Job: the small gear on the motor of a toy quadcopter's rotor, which turns the rotor at a fifth of the motor's speed.
- Motor shaft: 1.0 mm across and 3.6 mm long, with six knurl ribs to 1.08 mm. The gear must hold on it without glue.
- Mating wheel: a nylon crown wheel with 45 teeth, module 0.3, 20° pressure angle. Its axis crosses the motor's at right angles, 9.1 mm ahead of the motor's face. The teeth lie between radii 6.6 and 7.7 mm; their tips stand 1.23 mm and their roots 1.86 mm from the motor's axis. Backlash is 0.1 mm.
- Speed up to 36,000 rpm; peak torque on the motor 1 mN·m.
- No lubrication in service.
- 1.2 million a year, four to a craft.

A fifth of the speed with 45 teeth on the wheel means 9 teeth here, on a pitch radius of 1.35 mm. Acetal runs dry against nylon, and moulding suits 1.2 million gears of this size.

The peak torque puts 1 / 1.35 = 0.74 N on a tooth. At its foot the tooth is 0.47 mm thick and 1.1 mm of its width is in mesh, so it bends at about 11 MPa, which acetal carries easily. A profile shift of 0.3 thickens the teeth. The tip radius of 1.7 mm stays 0.16 mm clear of the wheel's roots.

The gear is 2.9 mm long, well over the 1.1 mm of the wheel's teeth, so it covers them wherever the motor ends up in its seat, and it gives the bore length to grip. The bore is 0.99 mm: the shaft stretches it by 1% and the knurl bites in. About 0.6 mm of wall remains under the teeth.

CAD program (build123d, mm):

```python
"""Pinion. Z runs out along the motor's shaft; z = 0 is the gear's end toward the motor, 0.4 mm ahead of the motor's face."""

import math
from build123d import *

SIDES = (-1, 1)
MODULE = 0.3
PINION_TEETH = 9
PRESSURE = 20
SHIFT = 0.3
PINION_TIP_R = 1.7
PINION_ROOT_R = 1.1
PINION_L = 2.9
PINION_BORE = 0.99


def tan(degrees):
    return math.tan(math.radians(degrees))


def polar(r, degrees, x=0, y=0):
    return x + r * math.cos(math.radians(degrees)), y + r * math.sin(math.radians(degrees))


def involute(degrees):
    return tan(degrees) - math.radians(degrees)


PITCH_R = MODULE * PINION_TEETH / 2
BASE_R = PITCH_R * math.cos(math.radians(PRESSURE))


def half_tooth(r):
    """Half the angle that a pinion tooth takes at the radius r, in radians."""
    return (math.pi / 2 + 2 * SHIFT * tan(PRESSURE)) / PINION_TEETH + involute(PRESSURE) - involute(math.degrees(math.acos(min(BASE_R / r, 1))))


radii = [BASE_R + (PINION_TIP_R - BASE_R) * k / 4 for k in range(5)]
with BuildPart() as pinion:
    with BuildSketch(mode=Mode.PRIVATE) as tooth:
        with BuildLine():
            left, right = ([polar(r, s * math.degrees(half_tooth(r))) for r in radii] for s in SIDES)
            Spline(*left)
            Line(left[-1], right[-1])
            Spline(*right)
            Polyline(right[0], (0, 0), left[0])
        make_face()
    with BuildSketch():
        Circle(PINION_ROOT_R)
        with PolarLocations(0, PINION_TEETH, 180):
            add(tooth.sketch)
        Circle(PINION_BORE / 2, mode=Mode.SUBTRACT)
    extrude(amount=PINION_L)

result = pinion.part
```
